Design the outer body of a six-rotor aircraft. It houses the battery and electronics and keeps rain out. Datum: body centre at arm height; x to the nose, z up.

- Six arm sockets at 30°, 90° and so on: 43.3 mm diameter, from 254 to 285 mm radius. A 52 mm flange seats at 285 mm. Four radial M2.5 screws at 264 mm, at 45° to the vertical.
- Flat top at z = 45 for a gasket of 124.5 to 129.5 mm radius. A 236 mm deck passes through the top.
- Six rib tabs, 21 mm wide, reach 123.9 mm radius at the top, at 0°, 60° and so on.
- Hinge screws, M2.5, at x = -140, y = ±14.
- Latch seat at x = 158, z = 29, facing 28° upward; two M2.5 studs 8 mm apart, 3.5 mm up the slope from that point and 4.5 mm down it.
- Flat belly at z = -81, with four M4 bolts on 98 mm radius at 45° and six sealed panel fittings, at x, y: payload socket M16 (14, -66), vent M6 (-18, -72), safety switch M7 (-18, 76), buzzer M12 (-18, 57), aerial sockets 1/4-36 (24, 86) and (-42, 82).
- Inner ribs take the arms' vertical bending; the body takes 1 N·m sideways at each arm.
- 60 a year.

The body needs six hollow branches and no leaking seam. I rotationally mould it in PA6 as one closed piece, then rout the 244 mm top opening. That opening passes the deck and leaves a flat rim under the gasket. At 60 a year, this simple hollow mould suits better than injection tooling with cores for six branches.

The wall is 2.2 mm. Each stub tapers from 61 mm at its root to 47 mm, with a 22 mm blend into the body to spread the sideways bending. Moulded inside faces are not accurate enough for the sockets, so each stub is bored to 43.5 mm, leaving 0.1 mm all round for adhesive and a 1.75 mm wall.

A 45° cone joins the round side to the flat belly. Six rim notches locate the ribs and stop at 124 mm radius, just inside the gasket. The latch gets a flat seat on the curved nose. Holes for the screws and belly fittings are drilled after moulding.

The part in CadQuery (millimetres):

```python
"""Body shell."""

import math
import cadquery as cq

ARM_ANGLES = (30, 90, 150, 210, 270, 330)
ARM_Z = 422  # axis of the stubs
M2_5_CLEAR = 2.9
M4_CLEAR = 4.5
BODY_R, BODY_SIDE_R, BODY_CORNER_R = 166, 63, 6
RIM_Z, BELLY_Z = 467, 341
WALL = 2.2
OPENING_R = 122
RIM_NOTCH_R, RIM_NOTCH_W, RIM_NOTCH_CORNER = 124, 24, 1.5  # they locate the wall ribs
STUB_ROOT, STUB_ROOT_D, STUB_NECK, STUB_END, STUB_D = 130, 61, 255, 285, 47
STUB_BLEND = 22
STUB_BORE, STUB_BORE_DEPTH = 43.5, 50
PAYLOAD_AT, PAYLOAD_HOLE = (14, -66), 16.2
VENT_AT, VENT_HOLE = (-18, -72), 6.2
AERIALS = [(24, 86), (-42, 82)]
AERIAL_HOLE = 6.5
HINGE_X = -150
HINGE_FIXED_HOLE = (10, 14)  # from the pin, from the middle
LATCH_ELEVATION, LATCH_SEAT_DEPTH, LATCH_PIVOT, LATCH_STUDS = 28, 0.9, 8, (-4.5, -12.5)
PILLAR_ANGLES = (45, 135, 225, 315)
SUPPORT_R = 98
SWITCH_AT = (-18, 76)
SWITCH_HOLE = 7.2
BUZZER_AT = (-18, 57)
BUZZER_HOLE = 12.2
JOINT_R = 290
COUPLING_SCREW_ANGLES = (45, 135, 225, 315)
STUB_SCREW_Z = -26


def polar(radius, angle):
    return radius * math.cos(math.radians(angle)), radius * math.sin(math.radians(angle))


def seat(centre_r, centre_z, radius, elevation):
    """A place on the nose side of a round surface: z points out of it, x up its slope."""
    c, s = polar(1, elevation)
    return cq.Plane(origin=(centre_r + radius * c, 0, centre_z + radius * s), xDir=(-s, 0, c), normal=(c, 0, s))


LATCH_SEAT = seat(BODY_R - BODY_SIDE_R, 0, BODY_SIDE_R - LATCH_SEAT_DEPTH, LATCH_ELEVATION)
BELLY_BOLTS = [polar(SUPPORT_R, angle) for angle in PILLAR_ANGLES]
WALL_RIB_ANGLES = [angle - 30 for angle in ARM_ANGLES]
FITTING_HOLES = [(PAYLOAD_AT, PAYLOAD_HOLE), (VENT_AT, VENT_HOLE), (SWITCH_AT, SWITCH_HOLE), (BUZZER_AT, BUZZER_HOLE), *[(at, AERIAL_HOLE) for at in AERIALS]]
BELLY_HOLES = [*[(at, M4_CLEAR) for at in BELLY_BOLTS], *FITTING_HOLES]
HINGE_HOLES = [(HINGE_X + HINGE_FIXED_HOLE[0], y) for y in (-HINGE_FIXED_HOLE[1], HINGE_FIXED_HOLE[1])]


def body_form(wall=0.0, reach=STUB_END):
    """The outside of the shell, or the room within a wall; the origin lies on the stubs' plane."""
    top, bottom, side_r, centre = RIM_Z - ARM_Z - wall, BELLY_Z - ARM_Z + wall, BODY_SIDE_R - wall, BODY_R - BODY_SIDE_R
    corner_r = BODY_CORNER_R - wall
    crest = math.degrees(math.asin((top - corner_r) / (side_r - corner_r)))  # where the shoulder's rounding meets the side
    side = [(centre + x, z) for x, z in (polar(side_r, angle) for angle in (crest, 30, 15, 0, -15, -30, -45))]
    shoulder_x = centre + polar(side_r - corner_r, crest)[0]
    foot_x = side[-1][0] - side[-1][1] + bottom
    foot_trim = corner_r * math.tan(math.radians(22.5))
    dx, dz = polar(foot_trim, 45)
    stub = (
        cq.Workplane("XZ")
        .polyline([(STUB_ROOT, 0), (STUB_ROOT, wall - STUB_ROOT_D / 2), (STUB_NECK, wall - STUB_D / 2), (reach, wall - STUB_D / 2), (reach, 0)])
        .close()
        .revolve(360, (0, 0, 0), (1, 0, 0))
    )
    form = (
        cq.Workplane("XZ")
        .moveTo(0, bottom)
        .lineTo(0, top)
        .lineTo(shoulder_x, top)
        .tangentArcPoint(side[0], relative=False)
        .spline(side[1:], tangents=[polar(1, crest - 90), polar(1, -135)], includeCurrent=True)
        .lineTo(foot_x + dx, bottom + dz)
        .tangentArcPoint((foot_x - foot_trim, bottom), relative=False)
        .close()
        .revolve(360, (0, 0, 0), (0, 1, 0))
    )
    for angle in ARM_ANGLES:
        form = form.union(stub.rotate((0, 0, 0), (0, 0, 1), angle))
    form = (
        form.edges()
        .filter(lambda edge: edge.geomType() == "BSPLINE" and abs(edge.Center().y) > STUB_ROOT_D / 2)
        .fillet(STUB_BLEND + wall)
    )
    return form.cut(cq.Workplane(LATCH_SEAT).workplane(offset=-wall).box(40, 50, 5, centered=(True, True, False)))


shell = body_form().cut(body_form(WALL, STUB_END + WALL))

rim = cq.Workplane("XY", origin=(0, 0, RIM_Z - ARM_Z))
shell = shell.cut(rim.cylinder(3 * WALL, OPENING_R))
shell = shell.cut(rim.pushPoints(HINGE_HOLES).cylinder(3 * WALL, M2_5_CLEAR / 2))

notch = (
    cq.Workplane("XY", origin=(RIM_NOTCH_R - RIM_NOTCH_W / 8, 0, RIM_Z - ARM_Z))
    .box(RIM_NOTCH_W / 4, RIM_NOTCH_W, 3 * WALL)
    .edges("|Z")
    .fillet(RIM_NOTCH_CORNER)
)
for angle in WALL_RIB_ANGLES:
    shell = shell.cut(notch.rotate((0, 0, 0), (0, 0, 1), angle))

bore = cq.Workplane("YZ", origin=(STUB_END, 0, 0)).circle(STUB_BORE / 2).extrude(-STUB_BORE_DEPTH)
screw = cq.Workplane("XY", origin=(JOINT_R + STUB_SCREW_Z, 0, STUB_D / 2)).cylinder(3 * WALL, M2_5_CLEAR / 2)
for angle in COUPLING_SCREW_ANGLES:
    bore = bore.union(screw.rotate((0, 0, 0), (1, 0, 0), angle))
for angle in ARM_ANGLES:
    shell = shell.cut(bore.rotate((0, 0, 0), (0, 0, 1), angle))

shell = shell.cut(
    cq.Workplane(LATCH_SEAT)
    .pushPoints([(LATCH_PIVOT + x, 0) for x in LATCH_STUDS])
    .cylinder(3 * WALL, M2_5_CLEAR / 2)
)
for at, d in BELLY_HOLES:
    shell = shell.cut(cq.Workplane("XY", origin=(*at, BELLY_Z - ARM_Z)).cylinder(3 * WALL, d / 2))

result = shell
```
